Two air cylinders stand upright on a machine's saddle and carry part of the weight of a vertical ram. Each needs a shelf. The origin is the cylinder's axis, x pointing away from the ram.

- Cylinder foot: 114 mm square, with four M10 threads from below on an 89 mm square. A collar of 55 mm diameter sticks out 38 mm beneath it.
- The rod pulls the ram up with 4.4 kN, so the cylinder presses down on the shelf as hard.
- The saddle offers two upright steel faces to hold on to: a cheek at x = -118, from y = -377 to 230, and a back plate at y = -377.
- An end plate stands at x = -10, from y = -377 to -310, and must not be touched.
- The load is steady, day and night. One shelf on each side of the ram; 24 a year.

The cylinder's axis is 118 mm from the cheek, so the shelf carries 4,400 x 0.118 = 520 Nm. Counting only 200 mm of its width, a 20 mm plate sees 520,000 / (200 x 20² / 6) = 39 MPa. It therefore needs no ribs beneath, where the rod has to pass.

The shelf is laser-cut from S235, welded along the cheek and to the back plate, and drilled after welding. A flat plate can be turned over, so one shape serves both sides.

Its outline follows the load and the room. It is wide along the cheek, tapers to 160 mm at its outer edge, and reaches 23 mm beyond the cylinder's foot. Near the back plate it draws in to x = -25, 15 mm clear of the end plate, and widens only once it is past that.

The 56 mm hole lets the collar through. Four 11 mm holes take the M10 screws.

The part in FreeCAD (millimetres):

```python
"""Cylinder shelf."""

import FreeCAD as App
import Part
from FreeCAD import Vector

SIDES = (1, -1)


def both(*values):
    return [s * v for v in values for s in SIDES]


def grid(xs, ys):
    return [(x, y) for x in xs for y in ys]


CLEAR = {3: 3.4, 4: 4.5, 5: 5.5, 6: 6.6, 8: 9, 10: 11, 12: 13.5, 16: 17.5, 20: 22, 24: 26}  # ISO 273 medium
PLATE = 10
SLAB = 20
GRIND = 1  # half of it comes off each face of a fitting pad
SEAT_STOCK = 6
SHIM_T = PLATE - GRIND
PAD_T, SEAT_T, BED_T = [stock - SEAT_STOCK for stock in (25, 30, 35)]
BLOCK45 = dict(w=120, body=86, h=60, gap=9.5, steel=97, length=140, holes=grid(both(40), both(50)), thread=12, deep=18)
GUIDE_H = BLOCK45["h"]
BEAM_BACK = 4150
RAM_Y = 4640
RAM_W = 400
SADDLE_W = 840
SADDLE_Y = BEAM_BACK + SEAT_T + GUIDE_H + BED_T  # inner face of the back plate
CHEEK_IN = RAM_W / 2 + PAD_T + GUIDE_H + SHIM_T
CHEEK_OUT = CHEEK_IN + SEAT_T
CYLINDER_X = 430
CYLINDER_HOLES = grid(both(44.5), both(44.5))  # ISO 15552, bore 100


def outline(*points):
    corners = [Vector(x, y, -SLAB / 2) for x, y in points]
    return Part.Face(Part.makePolygon(corners + corners[:1]))


def holes(points, d):
    return [Part.makeCylinder(d / 2, SLAB + 2, Vector(x, y, -SLAB / 2 - 1)) for x, y in points]


def shelf_outline():
    inner, edge, back = CHEEK_OUT - CYLINDER_X, SADDLE_W / 2 - CYLINDER_X - 15, SADDLE_Y - RAM_Y
    return outline((inner, back), (edge, back), (edge, back + 80), (80, -80), (80, 80), (inner, 180))


shelf = shelf_outline().extrude(Vector(0, 0, SLAB))
for hole in holes([(0, 0)], 56) + holes(CYLINDER_HOLES, CLEAR[10]):
    shelf = shelf.cut(hole)

result = shelf
Part.show(result)
```
